- What it does: covers the right foot of a walking toy robot, holds the running gear down in the sole, and looks like an armoured boot.
- Datum: floor, the toy's middle plane, and the ankle line.
- Sole: its rim is 8.5 mm high, from 1.5 to 54.5 mm off the middle, and from 39.5 mm behind to 52 mm ahead of the ankle.
- Screws of 2.6 mm come up through it at (36, 12 behind) and (23, 34 ahead).
- A loose steel plate over the axles has its top at 9.3 mm and must not lift. The axles are 29 mm behind and 23 mm ahead. Their wheels are 14 mm across and run 10 to 15 and 33 to 38 mm off the middle.
- Leg: the ankle pivot is 25 mm high and 23 mm off the middle. The shin's lower edge is at 32.7 mm, runs from 20.5 mm behind to 21 mm ahead, and swings 7.8° each way. A link moves 12 mm behind the pivot.
- A 2 mm thick pawl pivots 23.4 mm behind, 17 mm high, in a 3.3 mm gap. It must lift 5°, but never fall over when the toy is upside down.
- An ornament 9.2 mm across stands at (48, 13 behind).
- Knocks, and a 1 m drop in the carton.
- 60,000 a year.

One open-bottomed shell does all of this. It is moulded in blue ABS with 1.5 mm walls, parted at the rim, so the colour needs no paint and the tool no slide.

The top is 29.5 mm high, under the swinging shin. An opening of 17.6 by 26.5 mm lets the ankle and the link through. A heel tab rises behind the shin to 43.4 mm.

Inside, ribs and bosses all point down and come out with the core. The rear rib nearer the toy's middle runs up into the heel tab's hollow, so it stands 18 mm off the middle, 1.4 mm further out than the one in front. In line with that one it would leave a slit beside the tab's side wall, 0.6 mm wide at the foot's top and only 0.3 mm at the hollow's end, where the core's steel would break. At 18 mm the steel between rib and side wall is at least 1.7 mm thick. The two screw bosses end on the steel plate at 9.3 mm and clamp it. Four ribs beside the wheels end 0.1 mm above it, over the axles, so it can't bow upward there.

A 1 mm rib reaches down between the pawl's cheeks to 21.4 mm. It meets the pawl after about 18° of lift, well past the 5° that a tooth needs and far short of falling over.

The ornament sits in a 9.4 mm pocket, 14.2 mm above the floor, and is cemented.

The model, in CadQuery:

```python
"""Right foot."""

import math
import cadquery as cq

WALL = 1.5
FINE_DRAFT = 0.6  # ribs, bosses and bores
END_DRAFT = 1.0  # outer walls, raised plates and the ornament's pocket
LEG_X = 23
PILOT_D = 2.1
BOSS_D = 5.2
PILOT_DEPTH = 22  # longest core pin
FOOT = [(8.5, 1.5, 54.5, -39.5, 36, 52, 8.5, 39, 8, 11), (13, 1.7, 53.8, -38.8, 29, 50, 9.5, 39, 8, 11), (18, 2.2, 51, -36.8, 19, 45, 11.5, 36.5, 8, 10.5),
        (23.5, 3.6, 46.2, -33.6, 8, 36, 13, 34.5, 7.5, 9.5), (27.3, 5.3, 41.4, -30.4, 2, 26.5, 13.5, 33.6, 7, 8.5), (29.5, 7.5, 37.6, -27.4, 0, 20, 14, 33, 6, 8)]
FOOT_WIDEST_Y = -11
HEEL_TAB_X, HEEL_TAB_W, HEEL_TAB_Z = 20.5, 13.6, 43.4
POD_AT, POD_Z, POD_D = (48, -13), 14.2, 9.2
WHEEL_W = 5
WHEEL_X = (10, 33)
AXLE_Y = (-29, 23)
PAWL_STOP_T = 1
PAWL_STOP_Y = (-24, -18)
PAWL_STOP_Z = 21.4
FOOT_SCREWS = [(36, -12), (23, 34)]
BALLAST_Z = 8.1
BALLAST_T = 1.2


def tan(degrees):
    return math.tan(math.radians(degrees))


def between(x0, x1, y0, y1):
    return [(x0, y0), (x1, y0), (x1, y1), (x0, y1)]


def outline(points, radius=0.0, inset=0.0, z=0.0):
    """A polygon with round corners (a third number is a corner's own radius), moved in by inset."""
    corners, wire = [cq.Vector(p[0], p[1], z) for p in points], []
    sense = math.copysign(1, sum(a.cross(b).z for a, b in zip(corners, corners[1:] + corners[:1])))
    for k, corner in enumerate(corners):
        come, go = (corner - corners[k - 1]).normalized(), (corners[(k + 1) % len(corners)] - corner).normalized()
        turn = math.atan2(come.cross(go).z, come.dot(go))
        corner = corner + cq.Vector(0, 0, sense).cross(come + go) * (inset / (1 + come.dot(go)))
        r = points[k][2] if len(points[k]) > 2 else radius
        r = r and max(r - inset * sense * math.copysign(1, turn), 0.3)
        reach = r * math.tan(abs(turn) / 2)
        crown = corner + (go - come).normalized() * (r / math.cos(turn / 2) - r) if r else None
        wire.append((corner - come * reach, crown, corner + go * reach))
    edges = []
    for (start, crown, end), following in zip(wire, wire[1:] + wire[:1]):
        if crown is not None:
            edges.append(cq.Edge.makeThreePointArc(start, crown, end))
        if (following[0] - end).Length > 1e-6:
            edges.append(cq.Edge.makeLine(end, following[0]))
    return cq.Wire.assembleEdges(edges)


def loft(sections, ruled=False):
    return cq.Workplane(obj=cq.Solid.makeLoft(sections, ruled))


def prism(points, z0, z1, radius, taper):
    """The outline at z0, drawn up to z1 and narrowing on the way by taper."""
    return loft([outline(points, radius, 0, z0), outline(points, radius, (z1 - z0) * tan(taper), z1)], True)


def post(at, z0, z1, d, flare=FINE_DRAFT):
    """A round pin or bore along Z: d across at z0, and widening toward z1 by flare (negative: narrowing)."""
    high = z1 - z0
    return cq.Workplane(obj=cq.Solid.makeCone(d / 2, d / 2 + high * tan(flare), high, cq.Vector(at[0], at[1], z0), cq.Vector(0, 0, 1)))


def row_at(rows, y):
    """The row at y, on curves that pass through the given rows and never overshoot them."""
    k = min(max(sum(r[0] <= y for r in rows) - 1, 0), len(rows) - 2)
    rate = lambda i, c: (rows[i + 1][c] - rows[i][c]) / (rows[i + 1][0] - rows[i][0])

    def slope(i, c):
        p, q = rate(max(i - 1, 0), c), rate(min(i, len(rows) - 2), c)
        return 2 * p * q / (p + q) if p * q > 0 else 0

    h = rows[k + 1][0] - rows[k][0]
    t = min(max((y - rows[k][0]) / h, 0), 1)
    return [(1 + 2 * t) * (1 - t) ** 2 * rows[k][c] + t * (1 - t) ** 2 * h * slope(k, c) + t * t * (3 - 2 * t) * rows[k + 1][c] + t * t * (t - 1) * h * slope(k + 1, c)
            for c in range(1, len(rows[0]))]


def rib(x, y, wide, high, edge, root=45):
    """A rib inside a shell; it thickens from its edge toward the wall."""
    grow = 2 * (root - edge) * tan(FINE_DRAFT)
    return (
        cq.Workplane("XY", origin=(x, y, edge))
        .rect(wide, high)
        .workplane(offset=root - edge)
        .rect(wide + grow, high + grow)
        .loft(ruled=True)
    )


def screw_boss(at, end, root=40):
    return post(at, end, root, BOSS_D).cut(post(at, end - 1, end + PILOT_DEPTH, PILOT_D + 0.08, -FINE_DRAFT))


def foot_plan(row):
    _, inner, outer, heel, narrow, toe, toe_inner, toe_outer, heel_r, toe_r = row
    return [(inner, heel, heel_r * 0.75), (outer, heel, heel_r), (outer, FOOT_WIDEST_Y, 16), (toe_outer + 1.2, narrow, 16), (toe_outer, toe, toe_r), (toe_inner, toe, toe_r),
            (inner, FOOT_WIDEST_Y, 60)]


def foot_body(inset):
    start, end, sections = FOOT[0][0] - 0.7 - inset / 5, FOOT[-1][0] - inset, []
    for k in range(9):
        z = start + (end - start) * k / 8
        row, ahead = (row_at(FOOT, z + dz) for dz in (0, 0.55 * inset))
        sections.append(outline(foot_plan((z, *ahead[:7], *row[7:])), inset=inset * (1 - 0.018 * k) + (z - FOOT[0][0]) * tan(END_DRAFT), z=z))
    return loft(sections)


def heel_tab(inset):
    rows = [(16.5 - inset, -37.2, -24.8), (HEEL_TAB_Z - 5 * inset, -29.9 - 1.25 * inset, -26.9 + 0.3 * inset)]
    return loft([outline(between(HEEL_TAB_X - HEEL_TAB_W / 2 + slim, HEEL_TAB_X + HEEL_TAB_W / 2 - slim, rear, front), 0 if inset else 1.2, inset, z)
                 for (z, rear, front), slim in zip(rows, (-0.3, 0.2))], True)


def foot_form(inset):
    return foot_body(inset).union(heel_tab(inset))


def ankle_opening():
    return (
        cq.Workplane("XY", origin=(LEG_X, (-17.5 + 9) / 2, FOOT[-1][0] - 3))
        .rect(2 * 8.8, 9 + 17.5)
        .extrude(5)
        .edges("|Z")
        .fillet(2)
    )


def pod_pocket():
    return post(POD_AT, POD_Z, 32, POD_D + 0.2, END_DRAFT)


def make_right_foot():
    props = [rib(x, y + 1.5, 1.2, 7, BALLAST_Z + BALLAST_T + 0.1) for y, inner in zip(AXLE_Y, (3, 1.6))
             for x in (WHEEL_X[0] + WHEEL_W + inner, WHEEL_X[1] - 1.6)]  # over the axles; the inner rear one keeps off the heel tab's side wall, for the core's sake
    pawl_stop = rib(LEG_X, sum(PAWL_STOP_Y) / 2, PAWL_STOP_T, PAWL_STOP_Y[1] - PAWL_STOP_Y[0], PAWL_STOP_Z)  # keeps the pawl from falling over when the toy is upside down
    bosses = [screw_boss(at, BALLAST_Z + BALLAST_T) for at in FOOT_SCREWS]

    cavity = foot_form(WALL).cut(post(POD_AT, POD_Z - 1.4, 32, POD_D + 2.8))
    for part in [*props, pawl_stop, *bosses]:
        cavity = cavity.cut(part)

    instep_plate = foot_body(-0.7).intersect(prism(between(15, 31, 25, 44), 16, 35, 4, END_DRAFT))
    pod_band = foot_body(-0.7).intersect(prism(between(37.5, 60, -22, -4), 8, 35, 1.5, END_DRAFT))  # band that carries the pod
    below = cq.Workplane("XY", origin=(0, 0, FOOT[0][0])).rect(200, 200).extrude(-20)
    return (
        foot_form(0)
        .union(instep_plate)
        .union(pod_band)
        .cut(below)
        .cut(cavity)
        .cut(ankle_opening())
        .cut(pod_pocket().cut(post(POD_AT, POD_Z - 1, POD_Z + 3, 3.4, -END_DRAFT)))
    )


result = make_right_foot()
```
